This contact links a fuse tube to its hinge bracket. It carries the current, is the trunnion on which the tube swings, and must fold when the fuse link melts.

Datum: the knee pin; up is along the tube, forwards is towards it.
- Pin: 3.7 mm, with a 2.8 mm tenon at one end. It passes through a tube clamp 19 mm wide, whose straight rear edge, 6.3 mm behind the pin, stops this part both armed and folded by at least 60 degrees.
- Trunnion axis: 34.5 mm down, 1.5 mm back. It lies in two cheeks, 36 mm apart inside and 41 outside, with 16.5 mm seats and 12.8 mm throats. It may leave only with the tube hanging, when the slots run at 50 degrees, rising forwards.
- A spring, which also brings the current, presses forwards with 50 N, 21 mm behind and 9 mm below the pin.
- A 3.6 mm stranded tail passes under the trunnion and is fixed to this part; it pulls up to 60 N.
- 100 A, outdoors, 30,000 a year.

Pivot, toggle and conductor in one piece means no current has to cross a pin. I stamp it from 2.5 mm C260 brass, which conducts and is ductile enough to curl and hem, and silver it at the contact faces.

The lower end is a wide tongue curled into a trunnion 16 mm across. A flat brings it to 11.9 mm in one direction, so it slips through the 12.8 mm throat with the tube hanging and is captive when shut. At 58 mm long it stands 8.5 mm outside each cheek and can't cock out of a slot. A 33 mm shoulder between the cheeks keeps it centred.

The ears' bends end 4 mm below the pin. Armed, they lie against the clamp's edge; folded, they meet that edge again 4 mm above the pin, after 2 x atan(4 / 6.3) = 65 degrees.

The top is hemmed back as a heel for the spring. At 12 x 2.5 = 30 mm² it is the narrowest section, with 3.3 A/mm² at 100 A. An 8 mm hole in the web takes a tapped bush for the tail's screw.

The model, in CadQuery:

```python
"""Lower contact. A toggle: its web runs down into a wide tongue, which is curled into the D of the trunnion, and is hemmed back at the top as a heel."""

import math
import cadquery as cq

clamp_t = 2
lower_gap = 15
knee = (-45, 23.5)
hinge = (-46.5, -11)
pin_hole = 4
tenon_hole = 3
contact_t, contact_r, ear_play = 2.5, 2, 0.5
trunnion_d, trunnion_l, curl_start, flat_normal, flat_bend, flat_l = 16, 58, 205, 140, 100, 8  # its flat passes the throat only with the tube hanging
shoulder_w, shoulder_l, web_top, lower_screw_z = 33, 4, -4, -26
heel_w, heel_r, heel_l, heel_z = 12, 4.5, 6, -6.5  # the heel reaches back to the spring, which so stays out of the trunnion's way
bush_neck = 8
nose_r, web_x = contact_r + contact_t, hinge[0] - knee[0] - trunnion_d / 2
lower_web = lower_gap + 2 * (clamp_t + ear_play - contact_r)
lower_grip = lower_web + 2 * nose_r


def strip(y0, y1, start, heading, *runs):
    """A strip of sheet from y0 to y1. Its middle leaves start (x, z) at heading and follows runs, each (length, 0) or (radius, turn)."""
    x, z = start
    a = math.radians(heading)
    path = [(x, z, a)]
    for size, turn in runs:
        turn = math.radians(turn)
        for _ in range(2):  # the middle and the end of each run
            chord = 2 * size * math.sin(abs(turn) / 4) if turn else size / 2
            x += chord * math.cos(a + turn / 4)
            z += chord * math.sin(a + turn / 4)
            a += turn / 2
            path.append((x, z, a))
    left = [(x - contact_t / 2 * math.sin(a), z + contact_t / 2 * math.cos(a)) for x, z, a in path]
    right = [(x + contact_t / 2 * math.sin(a), z - contact_t / 2 * math.cos(a)) for x, z, a in path]

    profile = cq.Workplane("XZ", origin=(0, y1, 0)).moveTo(*left[0])
    for i, (_, turn) in enumerate(runs):
        mid, end = left[2 * i + 1], left[2 * i + 2]
        profile = profile.threePointArc(mid, end) if turn else profile.lineTo(*end)
    profile = profile.lineTo(*right[-1])
    for i, (_, turn) in reversed(list(enumerate(runs))):
        mid, end = right[2 * i + 1], right[2 * i]
        profile = profile.threePointArc(mid, end) if turn else profile.lineTo(*end)
    return profile.close().extrude(y1 - y0)


centre, r, inner = (hinge[0] - knee[0], hinge[1] - knee[1]), (trunnion_d - contact_t) / 2, web_x + contact_t
ear_l, pin = web_top - centre[1] - 3, (web_top, -inner - contact_r)


def on_curl(angle):
    """The point (x, z) at an angle on the middle of the curl."""
    a = math.radians(angle)
    return centre[0] + r * math.cos(a), centre[1] + r * math.sin(a)


# The ear has x down along the web's edge and y away from the web
ear_plane = cq.Plane(origin=(inner + contact_r, lower_grip / 2, web_top), xDir=(0, 0, -1), normal=(0, -1, 0))
corners = [
    (0, 0, 0),
    (ear_l, 0, 0),
    (ear_l - 5, 6, 1),
    (9, 3, 10),
    (pin[0] + 4, pin[1] + 7, 5),
    (pin[0] - 7, pin[1] + 7, 6.5),
    (pin[0] - 7, 0.3, 5),
]
ear = (
    cq.Workplane(ear_plane)
    .polyline([(x, y) for x, y, _ in corners])
    .close()
    .moveTo(*pin)
    .circle(tenon_hole / 2)
    .extrude(contact_t)
)
for x, y, radius in corners:
    if radius:
        corner = ear_plane.toWorldCoords((x, y, contact_t / 2))
        ear = ear.edges(cq.selectors.NearestToPointSelector(corner.toTuple())).fillet(radius)

ear_bend = (
    cq.Workplane("XZ", origin=(inner + contact_r, lower_web / 2, web_top))
    .moveTo(-nose_r, -ear_l)
    .rect(contact_t, ear_l, centered=False)
    .revolve(90, (0, 0, 0), (0, -1, 0))
)
ear = ear.union(ear_bend)

root = (centre[0] - r, heel_z - contact_t / 2)
heel = strip(-heel_w / 2, heel_w / 2, root, 90, (contact_t / 2, 0), (heel_r + contact_t / 2, 180), (heel_l, 0))
web = strip(-lower_web / 2, lower_web / 2, root, 270, (root[1] - centre[1], 0), (r, curl_start - 180))
curl_end = flat_normal + 360 - flat_bend
curl = strip(-trunnion_l / 2, trunnion_l / 2, on_curl(curl_start), curl_start + 90, (r, curl_end - curl_start))
part = web.union(heel).union(curl)

# The curl's ends turn in as the flat of the D. Its middle turns out as a shoulder between the cheeks
for turn, length, y0, y1 in (
    (flat_bend, flat_l, -trunnion_l / 2, -shoulder_w / 2 - contact_r),
    (flat_bend, flat_l, shoulder_w / 2 + contact_r, trunnion_l / 2),
    (-90, shoulder_l, -shoulder_w / 2, shoulder_w / 2),
):
    part = part.union(
        strip(y0, y1, on_curl(curl_end), curl_end + 90, (contact_r + contact_t / 2, turn), (length, 0))
    )

part = part.union(ear).union(ear.mirror("XZ"))
part = part.cut(
    cq.Workplane("YZ", origin=(inner, 0, lower_screw_z)).circle(bush_neck / 2).extrude(-contact_t)
)
part = part.cut(
    cq.Workplane("XZ", origin=(0, -lower_grip / 2, 0)).circle(pin_hole / 2).extrude(-contact_t)
)

result = part
```
